Spray powder settles at the bottom of the cart's two upright nozzle pipes. Each pipe needs an outlet at its foot that can be opened for draining and flushing.

The pipe's lower end is the datum. The pipe is stainless 304, 16 mm outside and 13 mm inside, and your part continues it there. From below comes a screw cap with a G1/4 female thread 8 mm deep and a flat seal inside, and a hose with the same thread is used for flushing. Room below the pipe is limited to about 25 mm with the cap on.

Pressure reaches 40 bar. The liquid is pesticide, and nothing may collect on a ledge. Growers open it after each day's work. We need 100 a year.

I turn it from 304 bar, which welds to the pipe without a change of metal and withstands the liquid.

The top is 15.6 mm wide, slightly smaller than the pipe, so the weld has a small step to fill. Inside, a cone narrows from the pipe's 13 mm to an 8 mm bore within 2.5 mm. It starts flush with the pipe's wall, so sediment runs out.

Below a 3 mm collar a groove 11.2 mm in diameter lets the threading tool run out. It leaves a 1.6 mm wall. At 40 bar the cap pulls with 544 N on 48 mm², which is 11 MPa. The G1/4 thread is 9.5 mm long, enough for the cap's 8 mm, and its flat end face takes the seal. Overall length is 15 mm. The cone is bored from the other end after parting off.

The part in build123d (millimetres):

```python
"""Flush nipple. Is welded to the pipe's foot at z = 0; its cone leaves no ledge for sediment"""

import math
from build123d import *

CUT = Mode.SUBTRACT


def stepped(start, *steps, edge=0.5, bore=False):
    """Outline (diameter, z) of a shaft or bore from its steps (diameter, z of its far end), with a lead-in chamfer on each edge."""
    way, out, z = -1 if bore else 1, [], start
    for k, (d, end) in enumerate(steps):
        before = way * (d - steps[k - 1][0]) / 2 if k else math.inf
        after = way * (d - steps[k + 1][0]) / 2 if k + 1 < len(steps) else math.inf
        out += [(d - 2 * way * edge, z), (d, z + edge)] if before > edge else [(d, z)]
        out += [(d, end - edge), (d - 2 * way * edge, end)] if after > edge else [(d, end)]
        z = end
    return out


G14 = 13.157
PIPE_D = 16
PIPE_WALL = 1.5
NIPPLE_L, NIPPLE_RELIEF, NIPPLE_BORE = 15, (11.2, -5.5, -3), 8  # each pipe is drained and flushed through a capped G1/4 nipple at its foot
NIPPLE = stepped(-NIPPLE_L, (G14, NIPPLE_RELIEF[2]), (PIPE_D - 0.4, 0))
NIPPLE_IN = [(NIPPLE_BORE, -NIPPLE_L), (NIPPLE_BORE, -2.5), (PIPE_D - 2 * PIPE_WALL, 0)]


def turned(outside, inside=None, mode=Mode.ADD):
    """A body of revolution about z, from outlines of (diameter, z)."""
    inside = inside or [(0, outside[0][1]), (0, outside[-1][1])]
    with BuildSketch(Plane.XZ, mode=Mode.PRIVATE) as section:
        Polygon(*[(d / 2, z) for d, z in outside + inside[::-1]], align=None)
    add(Solid.revolve(section.sketch.face(), 360, Axis.Z), mode=mode)


with BuildPart() as nipple:
    turned(NIPPLE, NIPPLE_IN)
    turned([(PIPE_D, z) for z in NIPPLE_RELIEF[1:]], [(NIPPLE_RELIEF[0], z) for z in NIPPLE_RELIEF[1:]], CUT)

result = nipple.part
```
